This gear takes the drive from a brush roller's shaft to an idler, and so to a pool robot's track. It runs at 70 rpm in water with some sand, and sees 1.7 N·m at peak.

Set x = 0 at the outer face of the shaft's ball bearing and measure outward. The bearing's inner ring is 15 mm inside and 17.9 mm outside, and it has to be clamped in place. The shaft ends in a 10 mm square with 1.2 mm corners, from x -0.1 to 9.9, tapering 0.6 degrees a side, with a 2.7 mm pilot hole in its end for a 3.5 x 9.5 mm tapping screw, whose head is 6.6 mm wide and 2.9 mm high.

The idler has 18 teeth of module 1.5, 20 degrees, from x 3.5 to 14.5. Its axis is 25.7 mm away, of which 0.2 mm is play. Its teeth taper by 0.6 degrees and are thickest at the outer end. We need 40,000 a year.

The distance fixes the teeth: 25.5 / 0.75 - 18 = 16. I mould the gear in acetal, which runs in water without grease.

At 1.7 N·m the tooth force is 1.7 / 0.012 = 142 N, and the root stress 142 / (11 x 1.5 x 0.296) = 29 MPa. Acetal takes that as a short peak, but the factor of 0.296 is for rounded tooth roots. With sharp corners, the tooth is 2.1 mm thick there on average, and a load at its tip puts 129 N on a lever of 3.1 mm: 6 x 129 x 3.1 / (11 x 2.1²) = 49 MPa. The notch raises that further, toward acetal's yield at some 65 MPa. I therefore round the roots to a radius of 0.5 mm. The weakest section is then 2.24 mm thick on average, on a lever of 2.85 mm, and sees 6 x 129 x 2.85 / (11 x 2.24²) = 40 MPa. The rounded notch adds some 30%, which makes 52 MPa, and acetal takes that as a short peak. The idler's tips stay more than 0.6 mm off the roots, and the rounding rises less than 0.5 mm, so they clear it. The teeth taper by 0.6 degrees against the idler's, thickest at the inner end, so the pair bears over the full 11 mm.

A square socket of 10.06 mm takes the torque, and more than 3 mm of material remains between its corners and the tooth roots. The socket is 10 mm deep and the square enters it by 9.9 mm. The screw therefore pulls the gear against the bearing, not against the shaft's end. The collar that bears there is 17.6 mm across at most, so it touches only the inner ring. A 2 mm recess takes most of the screw's head.

The model, in build123d:

```python
"""Pinion. z runs outward from the inner face of its teeth, which is the brief's x = 3.5. GEAR_X and BEARING_X count from the robot's middle."""

import math
from build123d import *

DRAFT = 1.0
LEAST_DRAFT = 0.6
CLEAR = 3.9
MODULE = 1.5
PINION_TEETH = 16
ROOT_R = 0.5  # sharp tooth roots would come near acetal's yield at peak load
GEAR_X = 157.5
GEAR_W = 11
ROLLER_BEARING = (15, 24, 5)
BEARING_X = 149
SQUARE = 10
SQUARE_DEPTH = 6.5
CUT = Mode.SUBTRACT
UP, DOWN = (0, 0, 1), (0, 0, -1)


def slope(angle):
    return math.tan(math.radians(angle))


def polar(radius, angle, centre=(0, 0)):
    return centre[0] + radius * math.cos(math.radians(angle)), centre[1] + radius * math.sin(math.radians(angle))


def level(z):
    return Plane.XY.offset(z)


def outline(points, plane=Plane.XY):
    """A closed sketch that faces along its plane. A point's third number rounds that corner."""
    face = Face(Wire.make_polygon([(p[0], p[1], 0) for p in points]))
    for x, y, radius in (p for p in points if len(p) == 3):
        face = face.fillet_2d(radius, [face.vertices().sort_by_distance((x, y, 0))[0]])
    return plane * (face if face.normal_at().Z > 0 else -face)


def oblong(width, length, radius=0, plane=Plane.XY, at=(0, 0)):
    corners = [(at[0] + a * width / 2, at[1] + b * length / 2) for a, b in ((-1, -1), (1, -1), (1, 1), (-1, 1))]
    return outline([(*corner, radius) for corner in corners] if radius else corners, plane)


def drafted(face, length, draft=DRAFT):
    """A sketch drawn out along its normal (against it, for a negative length), narrowing by the draft."""
    normal = face.normal_at() * math.copysign(1, length)
    plane = Plane(face.center(), z_dir=normal)
    flat = plane.to_local_coords(face if length > 0 else -face)
    flat = Face(flat.outer_wire())
    flat = flat if flat.normal_at().Z > 0 else -flat
    return plane * Solid.extrude_taper(flat, (0, 0, abs(length)), draft)


def peg(at, way, length, diameter, draft=0.0):
    """A boss or a core pin: it narrows along its way by the draft."""
    plane, tip = Plane(at, z_dir=way), diameter / 2 - length * slope(draft)
    return Solid.make_cone(diameter / 2, tip, length, plane) if draft else Solid.make_cylinder(diameter / 2, length, plane)


def gear_outline(teeth, plane, inset):
    """Involute teeth of 20 degrees with rounded roots, one of them on +x, set in all round by so much."""
    pitch, backlash = MODULE * teeth / 2, 0.05 + 5 * inset
    base, tip, root = pitch * math.cos(math.radians(20)), pitch + MODULE - inset, pitch - 1.25 * MODULE - inset
    involute = lambda r: math.tan(math.acos(min(base / r, 1))) - math.acos(min(base / r, 1))
    half = lambda r: math.degrees((math.pi * MODULE - backlash) / 4 / pitch + involute(pitch) - involute(r))
    start, edges = max(base, root), []
    for k in range(teeth):
        spot = lambda r, way, k=k: polar(r, 360 * k / teeth + way * half(r))
        flank = lambda way: [spot(r, way) for r in (start, (start + tip) / 2, tip)]
        edges += [Edge.make_line(spot(root, -1), spot(start, -1))] if start > root else []
        edges += [Edge.make_three_point_arc(*flank(-1)), Edge.make_line(spot(tip, -1), spot(tip, 1)), Edge.make_three_point_arc(*flank(1)[::-1])]
        edges += [Edge.make_line(spot(start, 1), spot(root, 1))] if start > root else []
        edges.append(Edge.make_line(spot(root, 1), spot(root, -1, k + 1)))
    face = Face(Wire(edges))
    return plane * face.fillet_2d(ROOT_R, [v for v in face.vertices() if math.hypot(v.X, v.Y) < root + 0.1])


def toothed(teeth, thick_end=0):
    """The draft of the idler's teeth is opposed to its neighbours', so that they bear over their whole width."""
    return Solid.make_loft([gear_outline(teeth, level(z), abs(z - thick_end) * slope(LEAST_DRAFT)).outer_wire() for z in (0, GEAR_W)], ruled=True)


foot = BEARING_X + ROLLER_BEARING[2] - GEAR_X
with BuildPart() as pinion:
    add(toothed(PINION_TEETH))
    add(peg((0, 0, 0), DOWN, -foot, 17.6, DRAFT))
    add(drafted(oblong(SQUARE + 0.06, SQUARE + 0.06, 1, level(foot)), SQUARE_DEPTH - foot, LEAST_DRAFT), mode=CUT)
    add([peg((0, 0, GEAR_W), DOWN, 2, 13.5, DRAFT), peg((0, 0, 0), UP, GEAR_W, CLEAR)], mode=CUT)

result = pinion.part
```
